A farm drone measures its height over the crop with a small radar, which has to look straight down. This part hangs it from a level carbon tube of 22 mm outside diameter, which must not be drilled. The radar weighs 85 g, is 82 x 64 mm in plan and 16 mm high, and has two M3 threads in its top, at x = 26, y = -22 and at x = -26, y = 22 from its centre; x runs along the tube. It must not turn about the tube in flight or in a hard landing. Rain and granule dust reach it, and 120 are needed a year.

The radar weighs under 1 N, so grip and stiffness matter more than strength. At 120 a year no mould pays, and two clamps, a frame and a tray in one piece suit powder printing in PA12.

Two slit rings, 96 mm apart, pinch the tube, each with one thread-forming screw. The tube stays undrilled, and the radar can be levelled before the screws are tightened. The wide spacing keeps the cage square to the tube.

From each ring a 6 mm web spreads to the side walls of a shallow open box, 110 x 68 mm, whose floor lies 66 mm under the tube's axis. The radar lies against the underside of the floor, held by two screws from above, with nothing beneath it to block its view. The floor reaches past it on every side and takes knocks from above. Floor and walls are 3 mm. Three windows in each long wall save powder. They start 3 mm above the floor, and the radar would close a hole in the floor's middle from below, so the tray would hold 3 mm of rain and dust. Four 6 mm drain holes therefore go through the floor at x = ±46.5, y = ±24, where their edges lie 2.5 mm past the radar's ends.

The model, in CadQuery:

```python
"""Altimeter cage."""

import cadquery as cq

BOTH = (1, -1)
CLEAR = {2: 2.4, 3: 3.4, 4: 4.5, 5: 5.5, 6: 6.6}
PILOT = 2.3  # for 2.9 thread-forming screws
BRACE_D = 22
ALTIMETER_X, ALTIMETER_DROP = 48, 66


def slit_ring(body, x, d, width, wall=3.5):
    """Adds a ring with an ear toward +y, which a 2.9 screw from +z draws shut."""
    r = d / 2
    plane = cq.Workplane("YZ", origin=(x, 0, 0))
    ring = plane.circle(r + wall).extrude(width / 2, both=True)
    ear = (
        plane.moveTo(r + 1, -7)
        .lineTo(r + wall + 9, -7)
        .lineTo(r + wall + 9, 3.5)
        .lineTo(r + 1, 3.5)
        .close()
        .extrude(width / 2, both=True)
    )
    bore = plane.circle(r).extrude(width / 2 + 30, both=True)
    slit_length = r + wall + 10
    slit = plane.center(slit_length / 2, 0).rect(slit_length, 1).extrude(width, both=True)
    seat = cq.Workplane("XY", origin=(x, r + wall + 4.5, 0))
    return (
        body.union(ring)
        .union(ear)
        .cut(bore)
        .cut(slit)
        .cut(seat.circle(3.2 / 2).extrude(4))
        .cut(seat.circle(PILOT / 2).extrude(-8))
    )


ALTIMETER_SCREWS = ((26, -22), (-26, 22))


def make_altimeter_cage():
    top, floor = 26 - ALTIMETER_DROP, -ALTIMETER_DROP
    base = cq.Workplane("XY", origin=(0, 0, floor))
    pocket = (
        cq.Workplane("XY", origin=(0, 0, floor + 3))
        .rect(104, 62)
        .extrude(top - floor - 3)
        .edges("|Z")
        .fillet(3)
    )
    cage = base.rect(110, 68).extrude(top - floor).edges("|Z").fillet(5).cut(pocket)

    for s in BOTH:
        web = (
            cq.Workplane("YZ", origin=(s * ALTIMETER_X, 0, 0))
            .polyline([(-8, -10), (8, -10), (32, top), (32, top - 5), (-32, top - 5), (-32, top)])
            .close()
            .extrude(3, both=True)
        )
        cage = cage.union(web)
    for s in BOTH:
        cage = slit_ring(cage, s * ALTIMETER_X, BRACE_D, 10)

    z0, z1 = floor + 6, top - 5
    windows = (
        cq.Workplane("XZ")
        .pushPoints([(x, (z0 + z1) / 2) for x in (-28, 0, 28)])
        .rect(22, z1 - z0)
        .extrude(40, both=True)
        .edges("|Y")
        .fillet(4)
    )
    drains = (  # past the radar's ends
        base.pushPoints([(s * 46.5, y) for s in BOTH for y in (24, -24)]).circle(6 / 2).extrude(3)
    )
    screws = base.pushPoints(ALTIMETER_SCREWS).circle(CLEAR[3] / 2).extrude(3)
    return cage.cut(windows).cut(drains).cut(screws)


result = make_altimeter_cage()
```
